A gear reducer of about 165 kg stands on a seat that is welded into a large frame and cannot be machined afterwards, so its height may be out by up to 3 mm either way. Something must fill the gap under each of its two feet and set the output shaft's height, 340 mm above the feet, for a gear mesh. Each foot is 388 by 80 mm and is held by two M16 screws, 320 mm apart and 22 mm outward of the foot's long centre line. The mesh pushes on the shaft with 12 kN in normal work and 24 kN at the peak. Oil and grinding dust are about. 120 a year, two per reducer.

The filler has to be stiff, because any give under the feet shows up as a moving gear mesh. That rules out plastic, and poured resin would have to be broken out for every later correction. I use flat steel leaves under the whole foot, 388 by 80 mm, so the load spreads and the foot is not bent by its screws.

The nominal pack is 3 mm. Starting from the middle lets the fitter go down to nothing or up to 6 mm, which covers the error both ways. Leaves of DC01 sheet are laser-cut; thinner ones use the same outline.

Two closed 17.5 mm holes clear the M16 screws and keep the leaves from creeping out. The price is that the screws must come out to change a leaf. Corners have a 3 mm radius for the hands, and blackening slows rust between the leaves.

The part in FreeCAD (millimetres):

```python
"""Reducer pack."""

import FreeCAD as App
import Part
from FreeCAD import Vector

CLEAR = {4: 4.5, 5: 5.5, 6: 6.6, 8: 9, 10: 11, 12: 13.5, 16: 17.5, 20: 22}
PACK_T = 3  # a pack of 0 to 6 mm takes up the welded seat's error under each foot; it is drawn as one leaf


def grid(xs, ys):
    return [(x, y) for x in xs for y in ys]


WORM_R = 190
WORM_BOLTS = grid([-160, 160], [-122, 122])
WORM_FOOT = (2 * WORM_R + 8, 80)
WORM_FOOT_Y = 100


def bores(places, d, z0, z1):
    return [Part.makeCylinder(d / 2, z1 - z0, Vector(x, y, z0)) for x, y in places]


def make_pack(length, width, *holes):
    pack = Part.makeBox(length, width, PACK_T, Vector(-length / 2, -width / 2, -PACK_T))
    corners = [e for e in pack.Edges if e.BoundBox.ZLength > PACK_T / 2]
    pack = pack.makeFillet(3, corners)
    for places, d in holes:
        pack = pack.cut(bores(places, d, -PACK_T, 0))
    return pack


result = make_pack(*WORM_FOOT, ([(x, y - WORM_FOOT_Y) for x, y in WORM_BOLTS if y > 0], CLEAR[16]))
Part.show(result)
```
